Signal contacts pass through a steel plate in a vacuum sensor head. Each stud needs one insulator above the plate and one below, the same part turned over; seven contacts a head make 4,200 insulators a year.

- Plate: 2.5 mm thick, 5.2 mm hole.
- Stud: 3 mm shank through both insulators, with a 7.5 mm button on top and an M2 nut below that clamps the stack.
- Below the plate the insulator sits in a 14.2 mm pocket. 2.9 mm of depth is free for it.
- Stud to plate over 50 megohms.
- The stud must stay centred and clear of the plate.
- Vacuum, 130 °C bake, no creep under the clamp.

A polymer would relax under the nut during bakes, so I choose alumina, which is strong in compression. The upper insulator is only compressed, between button and plate. The lower one is also bent, because the nut's 5 mm washer bears inside the plate's 5.2 mm hole. With a 500 N clamp taken at the bore's edge, 1 mm inside the hole's edge, and the flange alone as a ring, the stress is 6 × 500 × 1 / (2π × 2² × 1.6 × ln(10 / 3.2)) = 65 MPa. Alumina stands about 300 MPa in bending, so it holds. At 4,200 a year it is dry-pressed and fired. The shape suits that: two plain steps and a straight bore, with no undercut.

The flange is 10 mm wide and 2 mm thick, so it reaches beyond the button and still fits the pocket. A 5 mm spigot, 1 mm long, centres it in the plate's 5.2 mm hole. Two spigots meet from opposite sides with 0.5 mm between them, so each flange seats on the plate and the spigots never carry the clamp load.

The 3.2 mm bore clears the shank by 0.1 mm all round and leaves a 0.9 mm spigot wall. The outer rim has a 0.3 mm chamfer against chipping.

The part in CadQuery (millimetres):

```python
"""Insulator."""

import cadquery as cq

EDGE = 0.3  # edge break
INSULATOR_D = 10
INSULATOR_T = 2
SPIGOT_D = 5
SPIGOT_H = 1
SHANK_HOLE = 3.2

result = (
    cq.Workplane("XY")
    .circle(INSULATOR_D / 2)
    .extrude(INSULATOR_T)
    .faces(">Z")
    .edges()
    .chamfer(EDGE)
    .union(cq.Workplane("XY").circle(SPIGOT_D / 2).extrude(-SPIGOT_H))
    .faces(">Z")
    .workplane(origin=(0, 0, INSULATOR_T))
    .hole(SHANK_HOLE)
)
```
